- Two of these mesh with each other, one to one, and carry the drive from a small gear motor to the worm shaft that nods a guide robot's head.
- Datum: the motor's mounting face; both shafts point the same way from it.
- Shaft centres: 28 apart.
- Both shafts: 4 mm, ending at 17, with a flat 1.5 from the axis. The flat covers at least 5 to 13 on each.
- A plate and its screw heads take up the first 4.7.
- Torque: 0.2 N m rated, 0.4 N m peak, at about 200 rpm, in both directions.
- Little play, as it shows at the head.
- Must come off with a hex key. 160 a year.

With a ratio of one, both pinions can be the same piece. Module 1 with 28 teeth gives the 28 mm between centres.

The load is small: 0.4 / 0.014 = 29 N on a 6 mm face, or about 14 MPa at the tooth root. Brass C360 is ample, and it turns, reams and hobs quickly in a small lot. The teeth are thinned by 0.1 mm, for free running with little play.

Beside the teeth sits a hub, 11 mm across and 6 long. It faces the motor, from 5.5 to 11.5, where both shafts have their flats. An M3 set screw in its middle bears on the flat; a 4 mm screw ends flush with the hub. The teeth follow from 11.5 to 17.5, clear of the plate's screws.

The part in build123d (millimetres):

```python
"""Pinion. Here z = 0 is the hub's end, 5.5 from the motor's mounting face, and z points away from the motor."""

import math
from build123d import *

MODULE = 1
PINION_TEETH = 28
BACKLASH = 0.1
X, Y, Z = Vector(1, 0, 0), Vector(0, 1, 0), Vector(0, 0, 1)
LOW = (Align.CENTER, Align.CENTER, Align.MIN)
CUT = Mode.SUBTRACT


def at(point, out=Z, x=None):
    """A place whose z points out."""
    out = Vector(out)
    return Plane(point, x_dir=x or (Y if abs(out.X) > 0.9 else X), z_dir=out).location


def polar(r, angle):
    return r * math.cos(math.radians(angle)), r * math.sin(math.radians(angle))


def pegs(places, d, depth, above=0.0):
    return [Solid.make_cylinder(d / 2, depth + above, Plane(place * Pos(0, 0, -depth))) for place in places]


def holes(places, d, depth, above=0.0):
    add(pegs(places, d, depth, above), mode=CUT)


def gear_face(teeth, module=MODULE, backlash=BACKLASH):
    """Involute teeth of 20 degrees, the first one on +x."""
    pitch, press = module * teeth / 2, math.radians(20)
    base, root, tip = pitch * math.cos(press), pitch - 1.25 * module, pitch + module

    def half(r):
        a = math.acos(min(base / r, 1))
        return math.degrees((math.pi * module / 2 - backlash) / (2 * pitch) + math.tan(press) - press - math.tan(a) + a)
    radii, edges = [root + (tip - root) * k / 5 for k in range(6)], []
    for k in range(teeth):
        a, step = 360 * k / teeth, 360 / teeth
        rise, fall = ([Vector(polar(r, a + way * half(r))) for r in radii] for way in (-1, 1))
        edges += [Edge.make_spline(rise), Edge.make_three_point_arc(rise[-1], polar(tip, a), fall[-1]), Edge.make_spline(fall[::-1]),
                  Edge.make_three_point_arc(fall[0], polar(root, a + step / 2), polar(root, a + step - half(root)))]
    return Face(Wire(edges))


PINION_SCREW = at((5.5, 0, 3), X)

with BuildPart() as part:
    extrude(Plane.XY.offset(6) * gear_face(PINION_TEETH), 6)
    Cylinder(5.5, 6, align=LOW)
    holes([Pos(0, 0, 12)], 4, 12)
    holes([PINION_SCREW], 3, 5, 1)

result = part.part
```
